- Middle layer of a linear axis's housing; carries two belt idlers and a pulley's brackets. 300 a year.
- Datum: centre of the underside, y toward the motor, z up. A 140 x 100 base lies below, a plate on top at z = 17.
- M6 housing bolts at (±62, ±43.5). 5 mm dowels at y = -43.5: x = ±50 below, ±40 above.
- Idlers: 50 diameter, 30.8 wide over collars, on 8 mm axles along y at x = ±37, z = 7. Each is pulled with up to 550 N.
- Brackets: 34 wide, 9 thick, centred on y = ±20, reaching down to z = 5.5. Their ears rest on top, with M4 screws at (±21.5, ±20).
- A 30 mm coupling leaves toward +y at x = 0, z = 19.
- Motor adapter on the +y face: 5 mm dowels at x = ±23.5, z = 8.5.
- Switch leads drop in at (±63, 24) and leave through the +y face near x = 50.
- An M2.5 screw from a connector block enters the +y face at x = 56.25, z = 14.

The idlers decide this piece: if their axles aren't parallel, the belt runs off to one side. Each axle hole is therefore reamed from the +y face through one wall and on into the other in a single pass. It stops short of the far face, and a set screw from above locks the axle.

Aluminium plate is enough. Half of 550 N on the shorter wall, 15 mm of an 8 mm axle, is 275 / (8 × 15) = 2.3 MPa.

The belt chamber is 31 mm wide, which leaves 0.1 mm beside each idler's collar. A nest 34.1 mm wide locates the brackets along x. It runs out through the +y face, and its floor at z = 2.5 clears the coupling by 1.5 mm. Wider bays at both ends let the switch leads down, and an 8 mm slot takes them out. Everything opens to the top, the underside or the +y face, so milling reaches it all.

The part in CadQuery (millimetres):

```python
"""Idler frame."""

import cadquery as cq

PITCH = {2.5: 0.45, 3: 0.5, 4: 0.7, 5: 0.8, 6: 1.0}
TAP_DRILL = {2.5: 2.05, 3: 2.5, 4: 3.3, 5: 4.2, 6: 5.0}
CLEARANCE = {2.5: 2.9, 3: 3.4, 4: 4.5, 5: 5.5, 6: 6.6}
LEAD_IN = 0.5
DOWEL_DRILL = 4.8
LENGTH, WIDTH = 140, 100
BASE_H = 35
FRAME_H = 17
FRAME_Z = BASE_H
PLATE_Z = FRAME_Z + FRAME_H
BOLT_X = 62
BOLT_Y = 43.5
DOWEL_PRESS = 4.98
DOWEL_SLIP = 5.02
DOWEL_IN = 8
DOWEL_FLOAT = 1
DOWEL_X, BASE_DOWEL_X = 40, 50
BOLTS = [(sx * BOLT_X, sy * BOLT_Y) for sy in (1, -1) for sx in (1, -1)]
BASE_DOWELS = [(BASE_DOWEL_X, -BOLT_Y), (-BASE_DOWEL_X, -BOLT_Y)]
FRAME_DOWELS = [(DOWEL_X, -BOLT_Y), (-DOWEL_X, -BOLT_Y)]
HOLLOW_L = 132
HOLLOW_W = 66
CHAMBER_W = 31
WINDOW_R = 6
BAY_L, OUTLET_W, OUTLET_DEPTH = 21, 8, 14  # ways for the switch leads
BAY_X = (HOLLOW_L - BAY_L) / 2
OUTLET_X = BAY_X - (BAY_L - OUTLET_W) / 2
BELT_Z = 67
MOTOR_Z = 54
IDLER_D = 50
IDLER_X = 37
IDLER_Z = BELT_Z - IDLER_D / 2
AXLE_D = 8
AXLE_L = 80
AXLE_LOCK_Y = 30
SHOULDER_TO = 15.5
BRACKET_W = 34
BRACKET_T = 9
EAR_X = 21.5
EAR_TAP = 11.5
BRACKET_SCREWS = [(sx * EAR_X, sy * (SHOULDER_TO + BRACKET_T / 2)) for sy in (1, -1) for sx in (1, -1)]
NEST_W = BRACKET_W + 0.1
NEST_Y = 31
NEST_Z = 37.5
FLANGE = 85
ADAPTER_DOWELS = [(s * 23.5, -10.5) for s in (1, -1)]
SIDE_W = (LENGTH - FLANGE) / 2
SIDE_X = (LENGTH - SIDE_W) / 2
PLUG_Z = 64
PANEL_SCREW = 15
PANEL_TAP = 8.5

TOP = cq.Workplane("XY", origin=(0, 0, FRAME_H))
DOWN = cq.Workplane("YX")  # points are (y, x)
REAR = cq.Workplane("ZX", origin=(0, WIDTH / 2, 0))  # points are (z, x)


def drill(body, points, d, depth, lead_in=0.0):
    """A hole down from each point of the current workplane, with a chamfer at its mouth."""
    holes = body.pushPoints(points)
    if lead_in:
        return holes.cskHole(d, d + 2 * lead_in, 90, depth)
    return holes.hole(d, depth)


def tap(body, points, m, depth):
    """A blind thread, drilled three pitches deeper."""
    body = drill(body, points, m, depth)
    return drill(body, points, TAP_DRILL[m], depth + 3 * PITCH[m])


def dowel_hole(body, points, d):
    """Reamed past the dowel's end, and drilled a little deeper."""
    body = drill(body, points, d, DOWEL_IN + 0.5, LEAD_IN)
    return drill(body, points, DOWEL_DRILL, DOWEL_IN + 1.5)


def window(length, width, places, z=0):
    """A cutter with rounded corners, up from z at each place."""
    return (
        cq.Workplane("XY", origin=(0, 0, z))
        .pushPoints(places)
        .rect(length, width)
        .extrude(FRAME_H)
        .edges("|Z")
        .fillet(WINDOW_R)
    )


frame = (
    cq.Workplane("XY")
    .box(LENGTH, WIDTH, FRAME_H, centered=(True, True, False))
    .cut(window(HOLLOW_L, CHAMBER_W, [(0, 0)]))
    .cut(window(BAY_L, HOLLOW_W, [(BAY_X, 0), (-BAY_X, 0)]))
    .cut(window(NEST_W, WIDTH, [(0, WIDTH / 2 - NEST_Y)], NEST_Z - FRAME_Z))
)
outlet = (
    cq.Workplane("XY", origin=(OUTLET_X, WIDTH / 2, FRAME_H - OUTLET_DEPTH))
    .box(OUTLET_W, WIDTH, OUTLET_DEPTH, centered=(True, True, False))
)
frame = frame.cut(outlet)

# Up from the underside: the slot holds a dowel one way, and leaves it free the other.
hole, slot = BASE_DOWELS
dowel_slot = (
    cq.Workplane("XY")
    .pushPoints([slot])
    .slot2D(DOWEL_FLOAT + DOWEL_SLIP, DOWEL_SLIP)
    .extrude(DOWEL_IN + 0.5)
)
frame = frame.cut(dowel_slot)
frame = dowel_hole(frame.copyWorkplane(DOWN), [(hole[1], hole[0])], DOWEL_SLIP)

frame = frame.copyWorkplane(TOP)
frame = drill(frame, BOLTS, CLEARANCE[6], FRAME_H)
frame = dowel_hole(frame, FRAME_DOWELS, DOWEL_PRESS)
frame = tap(frame, BRACKET_SCREWS, 4, EAR_TAP)
frame = drill(frame, [(x, AXLE_LOCK_Y) for x in (IDLER_X, -IDLER_X)], 4, PLATE_Z - IDLER_Z)

frame = frame.copyWorkplane(REAR)
axles = [(IDLER_Z - FRAME_Z, x) for x in (IDLER_X, -IDLER_X)]
frame = drill(frame, axles, AXLE_D, AXLE_L + 0.5, LEAD_IN)
frame = drill(frame, axles, AXLE_D - 0.2, AXLE_L + 1.5)
frame = dowel_hole(frame, [(MOTOR_Z + z - FRAME_Z, x) for x, z in ADAPTER_DOWELS], DOWEL_PRESS)
frame = tap(frame, [(PLUG_Z - PANEL_SCREW - FRAME_Z, SIDE_X)], 2.5, PANEL_TAP)

result = frame
```
